We need the four walls of a drying oven's chamber, open at front and rear.

- Datum: the chamber's centre line and the cabinet's front face.
- Inside: 520 wide, 530 mm high, with corners that wipe clean.
- Front: the edge stands 7 mm in front of the face, for a push-on seal, and passes through a 530 × 540 mm opening without touching.
- Rear: a flat back plate, its front face 475 mm behind the datum, closes it airtight.
- Sides: shelf rails 496 mm tall need flat wall. They carry three shelves with 200 N on each, about 61 kg in all.
- Roof: an 8 mm probe tube enters on the centre line, 211 mm behind the face.
- The floor lies on insulation. The other mounts slide and allow 2.75 mm of growth from the middle of the floor.
- Up to 300 °C, moist air, ethanol.
- At most 10 kg, since the oven is near its weight limit.
- 1,500 a year. We have no press that can draw a deep box.

Without a deep-drawing press, the chamber can be a sleeve with a separate back. I cut one strip of 304, about 2,077 × 482 mm, roll it at four corners and close it with a single weld along the floor. 304 stands moist air at 300 °C and ethanol without a coating.

The corners have a 15 mm inside radius, so a cloth reaches all of them. That leaves 500 mm of flat side wall, just enough for the 496 mm rails.

The sheet is 1 mm thick and the sleeve weighs 2.077 × 0.482 × 7.9 = 7.9 kg. At 1.5 mm it would be 11.9 kg, over the limit.

From 25 to 300 °C its height grows by 530 × 17×10⁻⁶ × 275 = 2.5 mm, within the 2.75 mm that the mounts allow. Outside it measures 522 × 532 mm, so it stands 4 mm clear of the cabinet's opening all round. The rear edge is plain, for the back plate to lie on and be seam welded. The only hole is 8.4 mm, for the probe tube.

CAD program (FreeCAD, mm):

```python
"""Liner.

The origin is on the chamber's centre line at the front edge, 7 mm in front of
the cabinet's front face. z points to the front and y up, so BACK points to the roof.
"""

import FreeCAD as App
import Part
from FreeCAD import Vector

T = 1
FRONT_Y = -67
DOOR_T = 49
DOOR_BACK = FRONT_Y + DOOR_T
CHAMBER_W, CHAMBER_H, CHAMBER_D, COVE = 520, 530, 440, 15
RIM_Y, BAFFLE_Y, STANDOFF = -7, DOOR_BACK + T + CHAMBER_D, 51
LINER_Y = BAFFLE_Y + T + STANDOFF
PORT_Y = 211
PORT_HOLE = 8.4
BACK = Vector(0, 1, 0)


def hole(x, y, z, way, d, reach=4):
    """A round cutter that reaches both ways from its place."""
    return Part.makeCylinder(d / 2, 2 * reach, Vector(x, y, z) - way * reach, way)


def window(w, h, r, depth):
    """A block with rounded upright edges, from z = 0 down."""
    block = Part.makeBox(w, h, depth, Vector(-w / 2, -h / 2, -depth))
    upright = [e for e in block.Edges if e.BoundBox.ZLength > depth / 2]
    return block.makeFillet(r, upright)


depth = LINER_Y - RIM_Y
liner = window(CHAMBER_W + 2 * T, CHAMBER_H + 2 * T, COVE + T, depth)
liner = liner.cut(window(CHAMBER_W, CHAMBER_H, COVE, depth))
liner = liner.cut(hole(0, CHAMBER_H / 2, RIM_Y - PORT_Y, BACK, PORT_HOLE))

result = liner
Part.show(result)
```
